People lean on inspection robots, so a guard stands over each end of this one, where a lidar dome or a stop button would take the knock. With y measured outward from the robot's middle and z from the floor, the deck lies at z 400 and has M4 threads at x ±70, y 160. Two posts come up from the end cover and are welded on at x ±70, y 319, z 430. The dome's top is at y 324, z 410; at the other end the button is 34 mm wide at y 309, with its top at z 447.5, and must stay open to the hand from above and behind. The bumper below reaches y 378.5 in front and 381.5 at the rear. It is there for what lies below the guard; the lidar stops the robot short of walls and people. The guard must bear 100 N by hand in any direction, and stay inside y 425 and below z 500. It lives outdoors. The yearly need is 100.

A hoop of round rod guards without hiding what it guards. I bend it from 7 mm stainless 304, which welds to the posts and bears the weather where its paint is chipped; a bender makes 100 a year without special tools.

The rod leaves the deck, rises to z 430, runs out past the posts and crosses at y 378, z 447. Its outer side at y 381.5 is level with the rear bumper and 3 mm ahead of the front one, so a flat wall meets the rod before it presses either bumper: there the robot relies on its lidar.

I size it for 100 N on one corner of the cross piece, 59 mm beyond the post, 13 mm inward and 17 mm above the weld. The worst direction has the whole distance of 62.8 mm as its lever: 6,280 N mm over a section modulus of 33.7 mm³ is 186 MPa, against a yield of about 205. That settles the diameter, since 6 mm rod would reach 296 MPa.

All bends share a 12 mm radius. The feet are hammered flat over 20 mm, to 2.8 mm thick, and drilled 4.5 mm. That makes them the thinnest section, to be tested under the same push.

The model, in CadQuery:

```python
"""Guard rail, drawn at the robot's front: outward is -y here, so the brief's y 160 is y -160. z is measured from the floor."""

import cadquery as cq

CLEAR = {2.5: 2.9, 3: 3.4, 4: 4.5, 5: 5.5, 6: 6.6, 8: 9}


def both(points):
    """Points and their mirror images across u = 0; half an outline gives the whole."""
    return [*points, *((-p[0], *p[1:]) for p in points[::-1] if p[0])]


DECK = 400
RAIL_D, RAIL_BEND, RAIL_X, RAIL_Z, RAIL_FLAT, RAIL_BOLT = 7, 12, 70, 430, 20, 160
RAIL = both([(RAIL_X, -150, DECK + RAIL_D / 2), (RAIL_X, -188, DECK + RAIL_D / 2), (RAIL_X, -205, RAIL_Z), (RAIL_X, -348, RAIL_Z), (57, -378, 447)])


def oblong(width, height, origin):
    """A slot outline on the XZ plane, centred on origin."""
    r = height / 2
    u = width / 2 - r
    return (
        cq.Workplane("XZ", origin=origin)
        .moveTo(-u, -r)
        .lineTo(u, -r)
        .threePointArc((u + r, 0), (u, r))
        .lineTo(-u, r)
        .threePointArc((-u - r, 0), (-u, -r))
        .close()
    )


points = [(x, min(y, RAIL[0][1] - RAIL_FLAT - 1.2 * RAIL_D), z) for x, y, z in RAIL]
path = cq.Wire.makePolygon([cq.Vector(*p) for p in points]).fillet(RAIL_BEND)
rail = cq.Workplane("XZ", origin=points[0]).circle(RAIL_D / 2).sweep(path)

for x in (-RAIL_X, RAIL_X):  # the feet are hammered flat
    z = DECK + 0.2 * RAIL_D
    foot = oblong(1.96 * RAIL_D, 0.4 * RAIL_D, (x, RAIL[0][1], z)).extrude(RAIL_FLAT)
    neck = (
        oblong(1.96 * RAIL_D, 0.4 * RAIL_D, (x, RAIL[0][1] - RAIL_FLAT, z))
        .workplane(offset=1.2 * RAIL_D)
        .center(0, RAIL[0][2] - z)
        .circle(RAIL_D / 2)
        .loft()
    )
    rail = rail.union(foot).union(neck)

holes = (
    cq.Workplane("XY", origin=(0, 0, DECK))
    .pushPoints(both([(RAIL_X, -RAIL_BOLT)]))
    .circle(CLEAR[4] / 2)
    .extrude(RAIL_D)
)
result = rail.cut(holes)
```
